- Covers the belt drive on each side of a robot's forearm. 400 a year.
- Datum: wrist axis, and the forearm's flat side face. Both sides have the same outline and threads.
- Outline: round the wrist axis with radius 49 mm, widening to 110 mm at a square end with 24 mm corners, 397 mm behind the axis.
- M4 threads at 371 mm behind the axis, 47 either side of the centre line; 210 behind, 45 either side; 65 behind, 43 either side; and one 42 mm ahead, on the centre line.
- Inside: a pulley up to 61 mm across on the axis, another of 50 mm at 236 or 330 mm behind it, and the belt between. They stand up to 15 mm off the face.
- Must keep out wood dust and survive knocks against workpieces.

One pattern serves both sides, since outline and screw holes are symmetrical about the centre line. At 400 a year a sand casting in A356 suits: it takes knocks that would dent a sheet cover, and needs no costly die.

The cover stands 21.5 mm off the forearm with a 4.5 mm wall. That leaves 17 mm inside, 2 mm over the pulleys. The outer edge is rounded to 14 mm so that it glances off the work.

Seven columns, 13 to 14 mm across, carry the screws. They stand near the rim, clear of belt and pulleys. The heads are sunk and bear 8 mm above the joint, so short M4 x 16 screws do.

The rim has 3 mm of stock and is milled flat, to seal with liquid gasket. The sides lean inward for draft. The columns have 1.5 degrees of it, from 13 mm across at the cast rim to 14 mm at the roof: straight columns would tear the sand over those 20 mm.

The part in CadQuery (millimetres):

```python
"""Belt cover. x runs forward and y outward; the wrist axis is at x = 795, z = 0, and the forearm's side face at y = 57."""

import math
import cadquery as cq

FOREARM_L = 795
STOCK = 3
CLEARANCE = {3: 3.4, 4: 4.5, 5: 5.5, 6: 6.6, 8: 9, 10: 11, 12: 13.5}
COUNTERBORE = {3: 6.5, 4: 8, 5: 10, 6: 11, 8: 14}
BOX_START, BOX_HALF, CHEEK_R, BOX_CORNER = 398, 55, 49, 24
SIDE_Y = 57
COVER_Y, BELT_COVER_WALL = 78.5, 4.5
COVER_SCREWS = [(x, s * z) for x, z in ((424, 47), (585, 45), (730, 43)) for s in (1, -1)] + [(FOREARM_L + 42, 0)]

SIDE_FACE, SIDE_AT = (FOREARM_L + CHEEK_R - BOX_START + 8, 2 * BOX_HALF + 8), ((FOREARM_L + CHEEK_R + BOX_START) / 2, 0)


def side_plane(y):
    """A workplane at that y, with local z running inward (-y)."""
    return cq.Workplane("XZ", origin=(0, y, 0))


def side_profile(inset=0.0):
    """The outline of the forearm's box and cheeks, seen from the side."""
    half, r = BOX_HALF - inset, CHEEK_R - inset
    return (
        cq.Sketch()
        .segment((FOREARM_L, r), (BOX_START + inset, half))
        .segment((BOX_START + inset, -half))
        .segment((FOREARM_L, -r))
        .arc((FOREARM_L + r, 0), (FOREARM_L, r))
        .assemble()
        .vertices("<X")
        .fillet(BOX_CORNER - inset)
        .reset()
    )


def side_body(start, end, inset_start, inset_end):
    last = side_profile(inset_end).moved(cq.Location((0, 0, start - end)))
    return side_plane(start).placeSketch(side_profile(inset_start), last).loft(ruled=True)


base = SIDE_Y - STOCK
top = COVER_Y - BELT_COVER_WALL

outside = side_body(base, COVER_Y, -0.1, 1).faces(">Y").edges().fillet(14)

# columns, which widen toward the roof
length = COVER_Y - base
column = cq.Solid.makeCone(
    13 / 2, 13 / 2 + length * math.tan(math.radians(1.5)), length, cq.Vector(0, 0, 0), cq.Vector(0, 0, -1)
)
columns = side_plane(base).pushPoints(COVER_SCREWS).eachpoint(lambda loc: column.moved(loc), useLocalCoordinates=True)

core = (
    side_body(base, top, BELT_COVER_WALL, BELT_COVER_WALL + 1)
    .faces(">Y").edges().fillet(9.5)
    .cut(columns)
)

rim = side_plane(SIDE_Y).center(*SIDE_AT).rect(*SIDE_FACE).extrude(STOCK + 1)

result = (
    outside.cut(core)
    .cut(rim)
    .copyWorkplane(side_plane(COVER_Y + 1))
    .pushPoints(COVER_SCREWS).circle(COUNTERBORE[4] / 2).cutBlind(14.5)
    .pushPoints(COVER_SCREWS).circle(CLEARANCE[4] / 2).cutBlind(COVER_Y + 1 - (SIDE_Y - 4))
)
```
